Sixteen 18650 cells, 18.4 mm across and 65 mm long, lie crosswise in a diving scooter's battery, in two rows of eight, 19.7 mm apart both ways. Two of these pieces hold them, one on each side of the pack's middle plane, and also prop the case against 3 bar of water. Ribs of the case's side walls end 33.6 mm from that plane, level with the gap between the rows, at the seven gaps between columns and 76.8 mm from the middle of the rows at both ends. Each brings about 300 N. Each end wall has two ribs as well, 19 mm either side of the plane, which end 80.2 mm from the middle of the rows and bring about 440 N each. Straps on the cells' ends leave at least 8.7 mm free at the gaps, and 6.7 mm at both ends. At the same nine stations the lid's feet, 23.5 mm from the plane and 42.3 mm above the case's floor, press down with up to 260 N each. Adhesive fills the gaps at ribs and feet. The piece must resist fire; 8,000 are needed a year.

Flame-retardant PC-ABS is stiff and moulds precisely, and one tool makes both holders of a pack.

The block is 160 × 41.8 × 12.5 mm, with bores from 18.65 mm, so the cells slide in and are bedded. Between columns the walls are about 0.9 mm thick. Under a lid's foot that gives 260 N over 0.9 × 12.5 mm, or roughly 23 MPa on average if the cells bear nothing. The foot presses 1.25 mm outward of the block's middle, so the outer edge sees roughly 37 MPa. The ribs of the end walls press 3.3 mm inward of the block's middle. Where the bores are widest, 4.1 × 12.5 mm is left to carry their 440 N, so the inner edge sees roughly 22 MPa, again without the cells' help.

The side walls push toward each other, so I pass the force straight across. Nine tubes stand in the gaps between the cells. Inward they meet those of the other holder at the middle plane; outward they pass the straps and end 0.2 mm short of the case's ribs, a gap that the adhesive fills. The thinner end tubes are the weakest: 300 N on 19 mm² is 16 MPa.

The tubes are cored but closed at their outer ends. Holes of 3.4 mm between the columns take out thick spots; the four corners stay solid.

The model, in CadQuery:

```python
"""Cell holder. x along the pack, y up from its mid-height, z outward along the cells; z = 0 is 16 mm from the pack's middle plane. The cells stand 4 mm out of it, and the straps are welded to their ends."""

import math
import cadquery as cq

SIDES = (-1, 1)
UPWARD = (0, 0, 1)
DOWNWARD = (0, 0, -1)
WALL = 2.5
DRAFT = 1.0
WALL_RIB_X = 33.4
CELL_D = 18.4
CELL_PITCH = 19.7
CELL_ROWS = 2
CELL_COLUMNS = 8
HOLDER_X = 16
HOLDER_T = 12.5
HOLDER_RIM = 1.2
HOLDER_L, HOLDER_H = (count * CELL_PITCH + 2 * HOLDER_RIM for count in (CELL_COLUMNS, CELL_ROWS))
CELL_SPOTS = [((column - (CELL_COLUMNS - 1) / 2) * CELL_PITCH, (row - (CELL_ROWS - 1) / 2) * CELL_PITCH) for column in range(CELL_COLUMNS) for row in range(CELL_ROWS)]
WEBS = [(k - (CELL_COLUMNS - 2) / 2) * CELL_PITCH for k in range(CELL_COLUMNS - 1)]  # between the columns of cells
PROPS, PROP_WALL = [(web, 7.4) for web in WEBS] + [(way * (HOLDER_L / 2 - 3.2), 6) for way in SIDES], 1.5  # place and diameter of the tubes that hold the side walls apart


def tan(degrees):
    return math.tan(math.radians(degrees))


def peg(tip, toward, d, length, draft=DRAFT):
    """A round boss, pin or hole, d across at its tip, that widens toward its root."""
    return cq.Solid.makeCone(d / 2, d / 2 + length * tan(draft), length, tip, toward)


def pad(width, length, radius, height, draft=DRAFT):
    """A rounded rectangle on the XY plane, raised along its normal; it narrows by the draft."""
    less = height * tan(draft)
    foot = cq.Sketch().rect(width, length).vertices().fillet(radius)
    top = cq.Sketch().rect(width - 2 * less, length - 2 * less).vertices().fillet(max(radius - less, 0.3))
    return cq.Workplane("XY").placeSketch(foot, top.moved(cq.Location(cq.Vector(0, 0, height)))).loft(ruled=True)


def prop_bores():
    """The cores of the props, closed at their outer ends."""
    return [peg((x, 0, WALL_RIB_X - HOLDER_X - WALL), DOWNWARD, d - 2 * PROP_WALL - 0.6, WALL_RIB_X, 0.5) for x, d in PROPS]


# props: they meet the other holder's in the middle, and pass the straps to the case's ribs
props = cq.Workplane("XY").newObject(
    [peg((x, 0, -HOLDER_X), UPWARD, d - 0.3, HOLDER_X, 0.5) for x, d in PROPS]
    + [peg((x, 0, WALL_RIB_X - HOLDER_X), DOWNWARD, d - 0.4, WALL_RIB_X - HOLDER_X - HOLDER_T) for x, d in PROPS]
)
bores = cq.Workplane("XY").newObject(
    [peg((x, y, HOLDER_T), DOWNWARD, CELL_D + 0.25, HOLDER_T, 0.55) for x, y in CELL_SPOTS] + prop_bores()
)
# cored between the cells
cores = cq.Workplane("XY").newObject(
    [peg((x, way * (HOLDER_H / 2 - 3.3), HOLDER_T), DOWNWARD, 3.4, HOLDER_T, 0.7) for x in WEBS for way in SIDES]
)

result = pad(HOLDER_L, HOLDER_H, 3, HOLDER_T, 0.7).union(props).cut(bores).cut(cores)
```
